This closes the rear of a sewer camera's tube against 10 m of water and carries what is fixed there. 150 a year. Datum: the tube's rear end.

- Tube: 80 mm outside. Bore 75.8 mm for 9 mm, tapering to 74.5 mm at 11.5 mm, and so to 19 mm.
- The tube has three countersunk M3 holes 5.5 mm from its end, at 45°, 135° and 270°.
- Guard posts sit on an 80 mm cylinder at 45° and 135°, each with M5 screws 17 and 40 mm behind the tube. Each post may pull with 206 N.
- A 73 mm circuit board faces it inside, with three M3 screws on a 64 mm circle. Its plugs and leads are on its far face, toward the camera.
- An M8 x 1 gas valve, tightened with a socket spanner of 15 mm outside diameter.
- The folded camera lies in an 81 mm trough that keeps its full width to 51 mm behind the tube and ends, in an 8 mm radius, at 59 mm.

I turn a pot from 6061 aluminium: 80 mm across, 49 mm behind the tube, with an 18 mm spigot inside it.

The 54 mm bore saves 0.38 kg and leaves a 13 mm wall. That is what the guard posts need: their blind M5 holes go 11.3 mm deep and stop 1.7 mm short of the dry side, so no screw has to be sealed.

The spigot has two steps. The first, 75.7 mm, carries the M3 threads in the tube's wide mouth. The second, 74.4 mm, carries a 2 mm O-ring at 14 mm. The ring passes the tube's screw holes without touching them, and is squeezed only beyond the taper.

The board's screws go into the spigot's end face. The valve sits in a pocket of 15.5 mm, so the socket spanner reaches it and nothing stands out of the cap. A 5 mm floor is ample for 1 bar.

Bare aluminium beside stainless will corrode first at the outer joint; the O-ring's groove lies inboard of it. That only delays a leak, and sewage also reaches the stainless screws in their aluminium threads, four of which carry the guards. So bare metal will not do: I have the finished cap anodised all over, 20 µm thick, and fitted with insulating jointing compound on the joint outboard of the ring and on the three M3 and four M5 screws. The film adds up to 0.02 mm to the spigot's diameters, which have 0.1 mm of play in the tube. It also tightens the threads, so they are tapped oversize, to gauge 6H after anodising. Whenever the cap or one of these screws has been out, its compound is renewed.

CAD program (FreeCAD, mm):

```python
"""End cap. Anodised all over, 0.02 mm thick, after machining; its threads gauge 6H after that."""

import math
import FreeCAD as App
import Part
from FreeCAD import Vector

PITCH = {1.6: 0.35, 2: 0.4, 2.5: 0.45, 3: 0.5, 4: 0.7, 5: 0.8, 6: 1, 8: 1, 10: 1.5, 16: 1, 20: 1, 28: 1, 44: 1}  # M8, and M16 and over, are fine threads
GROOVE = {2: (2.7, 1.5), 1.5: (2, 1.15)}  # O-ring cord: width and depth of its groove
LEAD_IN = 0.5
POINT = 0.3  # a 118 degree drill's point, in diameters
Y = Vector(0, 1, 0)
Z = Vector(0, 0, 1)
SIDES = (1, -1)  # left, right
TUBE_D = 80
TUBE_L = 208
TUBE_MOUTH = 75.8
TUBE_SEAT = 74.5
CAP_L = 49
CAP_SPIGOT = 18
CAP_BORE = 54
CAP_FLOOR = 5
CAP_RELIEF = 9
CAP_RING = 14
CAP_SCREW_Z = 5.5
CAP_SCREW_ANGLES = (45, 135, 270)
GUARD_ANGLE = 45
GUARD_POSTS = (-225, -248)
CAP_VALVE = (9, -23)
VALVE_ROOM = 15.5
CAMERA_BOARD_PCD = 64


def polar(radius, angle):
    return radius * math.cos(math.radians(angle)), radius * math.sin(math.radians(angle))


def circle_of(pcd, count, start=0):
    return [polar(pcd / 2, start + i * 360 / count) for i in range(count)]


def spot(at, out):
    """A place whose z points out of the metal."""
    return App.Placement(at, App.Rotation(Z, out))


def on_top(points, z):
    return [spot(Vector(*p, z), Z) for p in points]


def radial(radius, angle, z):
    return spot(Vector(*polar(radius, angle), z), Vector(*polar(1, angle), 0))


def turned(points, closing=None):
    """Revolves (diameter, z) points about Z; the closing curve is a straight line unless given."""
    path = [Vector(d / 2, 0, z) for d, z in points]
    if closing is None:
        closing = Part.LineSegment(path[-1], path[0])
    wire = Part.Wire(Part.makePolygon(path).Edges + [closing.toShape()])
    return Part.Face(wire).revolve(Vector(0, 0, 0), Z, 360)


def put(body, places):
    return [body.transformed(place.toMatrix()) for place in places]


def bore(places, *steps, over=1):
    """A stepped hole with flat floors: (diameter, depth), widest first."""
    points, top = [(0, over)], over
    for d, depth in steps:
        points += [(d, top), (d, -depth)]
        top = -depth
    return put(turned(points + [(0, top)]), places)


def tapped(places, size, reach, over=1):
    """A blind thread for a screw that enters by reach, with run-out for the tap and the drill."""
    core, spare = size - PITCH[size], round(1.5 * PITCH[size] + 0.2, 1)
    thread, hole = reach + spare, reach + 2 * spare
    return put(turned([(0, over), (size, over), (size, -thread), (core, -thread), (core, -hole), (0, -hole - POINT * core)]), places)


def ring_groove(d, seat, z, cord=2):
    """The four corners of an O-ring groove round a spigot of diameter d in a seat, rising along z."""
    width, floor = GROOVE[cord][0], seat - 2 * GROOVE[cord][1]
    return [(d, z - width / 2), (floor, z - width / 2), (floor, z + width / 2), (d, z + width / 2)]


def guard_angle(side):
    return 90 - side * GUARD_ANGLE


CAMERA_BOARD_HOLES = circle_of(CAMERA_BOARD_PCD, 3, 90)
SPIGOT_D, SPIGOT_END = TUBE_MOUTH - 0.1, TUBE_SEAT - 0.1
CAP_VALVE_SEAT = Vector(CAP_VALVE[0], 33, CAP_VALVE[1])

# The bore meets its floor in a 2 mm radius
floor_z, corner = CAP_FLOOR - CAP_L, 2
x, z = CAP_BORE / 2 - corner, floor_z + corner
dx, dz = polar(corner, -45)
floor_round = Part.Arc(Vector(x + corner, 0, z), Vector(x + dx, 0, z + dz), Vector(x, 0, floor_z))

cap = turned([
    (CAP_BORE - 2 * corner, floor_z), (0, floor_z), (0, -CAP_L),
    (TUBE_D - 2 * 1.5, -CAP_L), (TUBE_D, -CAP_L + 1.5),
    (TUBE_D, -LEAD_IN), (TUBE_D - 2 * LEAD_IN, 0),
    (SPIGOT_D, 0), (SPIGOT_D, CAP_RELIEF - 0.3), (SPIGOT_D - 2 * 0.3, CAP_RELIEF), (SPIGOT_END, CAP_RELIEF),
    *ring_groove(SPIGOT_END, TUBE_SEAT, CAP_RING),
    (SPIGOT_END, CAP_SPIGOT - LEAD_IN), (SPIGOT_END - 2 * LEAD_IN, CAP_SPIGOT),
    (CAP_BORE + 2 * LEAD_IN, CAP_SPIGOT), (CAP_BORE, CAP_SPIGOT - LEAD_IN),
    (CAP_BORE, floor_z + corner),
], floor_round)

holes = tapped([radial(SPIGOT_D / 2, a, CAP_SCREW_Z) for a in CAP_SCREW_ANGLES], 3, 5.9)
holes += tapped([radial(TUBE_D / 2, guard_angle(s), z + TUBE_L) for s in SIDES for z in GUARD_POSTS], 5, 7.2)
holes += tapped(on_top(CAMERA_BOARD_HOLES, CAP_SPIGOT), 3, 4.4)
holes += bore([spot(CAP_VALVE_SEAT + Y * 7, Y)], (VALVE_ROOM, 7), (8, 18))  # M8 x 1, with room for a socket spanner

result = cap.cut(holes)
Part.show(result)
```
